This is the foot of a power module. It carries heat from two thyristor stacks into an earthed heat sink and anchors their clamps. Datum: centre of the sink face, z upward, mm.

- Two M5 bolts at x = ±40 in 6.2 holes, 5 kN each. Their steel bushes stand at z = 4.
- Two ceramic discs, 27 diameter, at x = ±14.5, on a face at z = 5.
- Four M3 screws at (±3.5, -11) and (±25.5, 11), each pulling up with 1.35 kN. Their tips reach z = 1.1.
- Each stack presses back with 2.7 kN over a 20 diameter and delivers up to 256 W.
- The plastic housing leaves 89.6 x 30.4 up to z = 4, and x = ±32.7 by 30.3 from there to z = 5.
- It must resist condensation.
- 20,000 a year.

Heat and threads in one piece call for hard-drawn copper, nickel plated against corrosion. It is 89 x 30 mm, 5 mm thick under the stacks and 4 mm at the ears.

The clamp bends it across a slanting section 42.4 mm wide. With a lever of 11.3 mm that gives 1,350 x 11.3 / 177 mm³ = 86 MPa on average, and perhaps 165 at one edge, against about 250 at yield. The M3 screws have 3.6 mm of full thread in the base, enough for 1.35 kN in hard copper.

The shape is sawn from bar and milled. Both steps run straight across the width, so a cutter passes through without corners to clear. All six holes go right through. The sink face is milled last, because flatness there decides how thin the paste can be.

The model, in OpenSCAD:

```openscad
// Baseplate. Carries the heat to the sink, and is earthed by it. Four M3 threads take the clamps.

$fn = 96;

mount_x = 40;
mount_d = 6.2;
base_l = 89;
base_w = 30;
base_t = 5;
ear_x = 32.5;
ear_t = 4;
stack_x = 14.5;
clamp_y = 11;
clamp_d = 3;
mounts = [for (x = [-mount_x, mount_x]) [x, 0]];
clamps = [for (side = [-1, 1], y = [-clamp_y, clamp_y]) [side * (stack_x + y), y]];
eps = 0.01;

module plate(l, t) {
    translate([-l / 2, -base_w / 2, 0])
        cube([l, base_w, t]);
}

module holes(places, d) {
    for (p = places)
        translate([p[0], p[1], -eps])
            cylinder(d = d, h = base_t + 2 * eps);
}

difference() {
    union() {
        plate(base_l, ear_t);
        plate(2 * ear_x, base_t);
    }
    holes(mounts, mount_d);
    holes(clamps, clamp_d);
}
```
